Four of these links form two parallelograms that raise a camera head and keep it level.

- Pivots: 8 mm pins, 200 mm apart, in flanged polymer bushes of 10 mm outside diameter with a 1 mm flange.
- Sideways room at each pivot: 7.75 mm, flange included.
- Upper and lower links are 36 mm apart vertically and swing from level to 52°; they must not touch.
- At 52° a 6 mm stop pin meets the lower links, its centre 22 mm along from the pivot and 11 mm above the line of the eyes.
- A gas spring pushes on M6 studs 20 mm inside the eyes, one on each left link: 180 N, acting 12.7 mm beside the link's mid-plane.
- Load along a link: up to 700 N.
- Open to sewage and grit. 600 a year; one part for all four places is wanted.

A flat bar does this job, so 304 plate cut by laser is enough; only the eyes need reaming and the stud holes tapping. Stainless is needed because the links stand in sewage.

The stop pin sets the width. Its centre is 11 mm off the line of the eyes and its radius is 3 mm, so the edge lies at 8 mm and the link is 16 mm wide. At 52° the two links' centrelines close to 36 × cos 52° = 22 mm, which leaves 6 mm between them. Plate of 6.35 mm with the 1 mm flange fills 7.35 of the 7.75 mm.

Beside a 10 mm eye, 38 mm² of steel remains: 700/38 = 18 MPa. The spring's offset bends the plate more: 180 × 12.7 over the section at an M6 hole gives about 34 MPa.

Both stud holes are in every link, so any link fits any place. The unused holes cost seconds and save a second part number.

CAD program (FreeCAD, mm):

```python
"""Lift arm."""

import FreeCAD as App
import Part
from FreeCAD import Vector

ARM_L = 200
ARM_T = 6.35
ARM_W = 16
BUSH_D = 10
STUD_AT = 20
STUD_THREAD = 6

x = ARM_L / 2
r = ARM_W / 2
outline = Part.Wire([
    Part.LineSegment(Vector(-x, -r, 0), Vector(x, -r, 0)).toShape(),
    Part.Arc(Vector(x, -r, 0), Vector(x + r, 0, 0), Vector(x, r, 0)).toShape(),
    Part.LineSegment(Vector(x, r, 0), Vector(-x, r, 0)).toShape(),
    Part.Arc(Vector(-x, r, 0), Vector(-x - r, 0, 0), Vector(-x, -r, 0)).toShape(),
])
arm = Part.Face(outline).extrude(Vector(0, 0, ARM_T))

holes = []
for side in (-1, 1):
    holes.append(Part.makeCylinder(BUSH_D / 2, ARM_T, Vector(side * x, 0, 0)))
    # threads for the gas spring's studs; all four arms are alike
    holes.append(Part.makeCylinder(STUD_THREAD / 2, ARM_T, Vector(side * (x - STUD_AT), 0, 0)))
arm = arm.cut(holes)

result = arm
Part.show(result)
```
